The central gear of a planetary stage is driven by a hollow shaft behind it. Heights start at the driven end of this gear.

- Hollow shaft: bore 20 H6 from 0 to 13.5, in a head 44 mm across, then 21 mm bore up to 49.5. The gear enters from the far end, and a 23 mm washer with a central M8 screw at 0 must retain it.
- Three planets of 36 teeth, module 0.9, 20 degrees, 22 mm wide, their middle at 66.5, on a radius of 27 mm.
- The planets' cage leaves a 30 mm bore from 50.5 to 79.
- Torque 44 N m, 88 in an emergency stop, both ways, without slip.
- The centre of the planets may lie 0.02 mm off the shaft's. That may change the load on a mesh by little more than a tenth.
- Tooth grinding isn't available. The gear runs in grease.

The orbit gives 2 x 27 / 0.9 - 36 = 24 teeth. They are 23 mm wide, 0.5 mm beyond the planets at each end.

Equal sharing decides the rest. A stiff sun would force the 0.02 mm onto one planet, so the gear stands on a 14 mm quill. Bending that by 0.02 mm over 53 mm takes 3 x 206,000 x 1,886 x 0.02 / 53³ = 157 N, about 190 with its tapered ends. With three planets at most two thirds of that side force, 127 N, lands on one mesh, just under a tenth of the 1,360 N there. In an emergency stop its weakest section, at the end of the screw hole, sees about 175 MPa.

The shank is ground to 20.07 mm and pressed in. At the loosest, 0.044 mm tight, it holds about 130 N m against 88. It slips through the 21 mm bore on its way.

The gear is turned from 16MnCr5 and hobbed. The neck behind the teeth is 19 mm, below their 19.35 mm root, so the hob runs out freely. Only the teeth get a case, a thin one that leaves their narrow tips a tough core, and they are then polished.

CAD program (CadQuery, mm):

```python
"""Sun gear."""

import math
import cadquery as cq

EDGE = 0.5
MOUTH = 0.3
DRILL_POINT = 140
PITCH = {3: 0.5, 5: 0.8, 6: 1, 8: 1.25, 10: 1.5}
PRESSURE_ANGLE = 20
BEVEL_TOE = 20.5
X_BEARING = 34
MODULE = 0.9
SUN_TEETH = 24
BACKLASH = 0.04
SUN_W = 23
X_PLANETS = 87
TOOTH_CHAMFER = 0.4
SUN_SHANK_D, SUN_PRESS, SUN_THREAD = 20, 0.07, 18  # ground h6, and pressed flush into the H6 bore of the hollow shaft's head
QUILL_D = 14
QUILL_TAPER = 8
SUN_NECK_D = 19


def polar(radius, angle):
    return radius * math.cos(math.radians(angle)), radius * math.sin(math.radians(angle))


def point_of(d):
    """The length of a drill's point."""
    return d / 2 / math.tan(math.radians(DRILL_POINT / 2))


def core_of(size):
    return round(size - PITCH[size] + 0.01, 1)


def drilled_for(size, depth):
    return depth + 3 * PITCH[size]


def revolved(points):
    """A half section, as (radius, z), revolved about z."""
    return cq.Workplane("XZ").polyline(points).close().revolve(360, (0, 0, 0), (0, 1, 0))


def tapped(size, depth):
    """A hole from z = 0 upward with a chamfered mouth; the core drill runs on beyond the thread."""
    core, core_depth = core_of(size), drilled_for(size, depth)
    return revolved([
        (0, 0),
        (size / 2 + MOUTH, 0),
        (size / 2, MOUTH),
        (size / 2, depth),
        (core / 2, depth),
        (core / 2, core_depth),
        (0, core_depth + point_of(core)),
    ])


def spur_flank(teeth, low, high, thinning):
    """An involute flank as (radius, angle from the tooth's middle), from low to high."""
    pitch, alpha = MODULE * teeth / 2, math.radians(PRESSURE_ANGLE)
    base = pitch * math.cos(alpha)
    half = (math.pi * MODULE / 2 - thinning) / (2 * pitch) + math.tan(alpha) - alpha
    first, last = (math.sqrt(max((r / base) ** 2 - 1, 0.01)) for r in (low, high))
    rolls = [first + (last - first) * k / 4 for k in range(5)]
    return [(base * math.hypot(1, t), math.degrees(half - t + math.atan(t))) for t in rolls]


def spur_outline(plane, teeth, flank, root):
    """All teeth of a wheel."""
    step = 360 / teeth
    low, crest = flank[0], flank[-1][0]
    outline = plane.moveTo(*polar(low[0], -low[1]))
    for middle in (step * k for k in range(teeth)):
        rising = [polar(r, middle - a) for r, a in flank]
        falling = [polar(r, middle + a) for r, a in flank[::-1]]
        outline = (
            outline
            .spline(rising[1:], includeCurrent=True)
            .threePointArc(polar(crest, middle), falling[0])
            .spline(falling[1:], includeCurrent=True)
            .threePointArc(polar(root, middle + step / 2), polar(low[0], middle + step - low[1]))
        )
    return outline.close()


def tip_d(teeth):
    return MODULE * (teeth + 2)


def hobbed_outline(plane, teeth):
    pitch = MODULE * teeth / 2
    flank = spur_flank(teeth, pitch - 0.85 * MODULE, pitch + MODULE + 0.05, BACKLASH / 2)
    return spur_outline(plane, teeth, flank, pitch - 1.25 * MODULE)


def tooth_gaps(teeth, z, width):
    wheel = hobbed_outline(cq.Workplane("XY", origin=(0, 0, z)), teeth).extrude(width)
    return cq.Workplane("XY", origin=(0, 0, z)).circle(tip_d(teeth) / 2 + 1).extrude(width).cut(wheel)


SUN_SHANK_L, SUN_TEETH_FROM, SUN_L = (x - BEVEL_TOE for x in (X_BEARING, X_PLANETS - SUN_W / 2, X_PLANETS + SUN_W / 2))
SHANK_R, TIP_R = (SUN_SHANK_D + SUN_PRESS) / 2, tip_d(SUN_TEETH) / 2
SUN_OUTSIDE = [
    (0, 0),
    (SHANK_R - EDGE, 0),
    (SHANK_R, EDGE),
    (SHANK_R, SUN_SHANK_L),
    (QUILL_D / 2, SUN_SHANK_L + QUILL_TAPER),
    (QUILL_D / 2, SUN_TEETH_FROM - QUILL_TAPER / 2),
    (SUN_NECK_D / 2, SUN_TEETH_FROM),
    (TIP_R - TOOTH_CHAMFER, SUN_TEETH_FROM),
    (TIP_R, SUN_TEETH_FROM + TOOTH_CHAMFER),
    (TIP_R, SUN_L - TOOTH_CHAMFER),
    (TIP_R - TOOTH_CHAMFER, SUN_L),
    (0, SUN_L),
]

result = (
    revolved(SUN_OUTSIDE)
    .cut(tooth_gaps(SUN_TEETH, SUN_TEETH_FROM, SUN_W))
    .cut(tapped(8, SUN_THREAD))
)
```
